Warm air leaves a helicopter's engine bay through an opening in each plastic side cover. Each opening needs a grille.

- The cover is flat around the opening and 1.6 mm thick. The grille lies against its inside.
- Corners of the opening, in mm within that plane, x aft and y up: (0, 0), (313, −62), (401, −8), (247, 10), (1, 16), all rounded to 6.5 mm.
- The opening in the other cover is its mirror image.
- Free area: at least 40 cm² per grille.
- Nothing thicker than 8 mm, such as a fingertip, may pass.
- Heat from the engine, rain, pesticide mist and a hose-down each day.

With one on each side, 400 are needed a year.

Since the panel is flat, the grille can be flat too, and then one part serves both sides: turned over, it fits the mirrored opening. That rules out any folded louvre and leaves a laser-cut sheet.

The outline is the opening enlarged by 4 mm all round, which gives the adhesive a rim to hold. Four slots 6 mm high keep fingertips out. They follow the wedge of the opening, from about 335 mm long at the top to 52 mm at the bottom, and add up to about 46 cm². Bars of 5 to 8 mm remain between them.

1 mm of 5052-H32 is enough, because the rim is bonded and the grille carries only air. The sheet is too limp and long to tumble, so a small chamfer cutter breaks the edges on both faces. Anodising black on both faces suits either way up.

The part in CadQuery (millimetres):

```python
"""Vent grille. The opening and the slots are given in the helicopter's x (aft) and z (up), then laid into the cover's plane.
There x points aft and y up as in the brief, but the opening's corner (0, 0) lies at (164.2, 40.4)."""

import cadquery as cq

COVER_WALL = 1.6


def vent_panel(x, z):
    """A point of the flat panel that holds the rear vent."""
    return x, 160 - 0.195 * (x - 196) - 0.45 * (z - 766), z


ROUTED = 6.5  # corner radius of routed openings
REAR_VENT = [(158, 737), (470, 680), (552, 730), (400, 746), (158, 752)]
GRILLE_T, GRILLE_LAP = 1, 4


def grille_plane(hand):
    """The inner face of the vent panel, z pointing in."""
    a, b, c = (cq.Vector(x, hand * w, z) for x, w, z in (vent_panel(0, 700), vent_panel(100, 700), vent_panel(0, 800)))
    into = (b - a).cross(c - a).normalized() * hand
    return cq.Plane(origin=a + into * COVER_WALL, xDir=b - a, normal=into)


plane = grille_plane(1)
corners = [plane.toLocalCoords(cq.Vector(*vent_panel(x, z))).toTuple()[:2] for x, z in REAR_VENT]
grille = (
    cq.Workplane("XY")
    .polyline(corners)
    .close()
    .offset2D(GRILLE_LAP, "intersection")
    .extrude(GRILLE_T)
    .edges("|Z")
    .fillet(ROUTED + GRILLE_LAP)
)
for x0, x1, z0, z1 in ((185, 515, 744, 726), (270, 500, 728, 714), (345, 486, 712, 703), (420, 472, 697, 692)):
    a, b = (plane.toLocalCoords(cq.Vector(*vent_panel(*end))) for end in ((x0, z0), (x1, z1)))
    slot = (
        cq.Workplane("XY")
        .polyline([(a.x, a.y - 3), (b.x, b.y - 3), (b.x, b.y + 3), (a.x, a.y + 3)])
        .close()
        .extrude(GRILLE_T)
        .edges("|Z")
        .fillet(2.5)
    )
    grille = grille.cut(slot)

result = grille
```
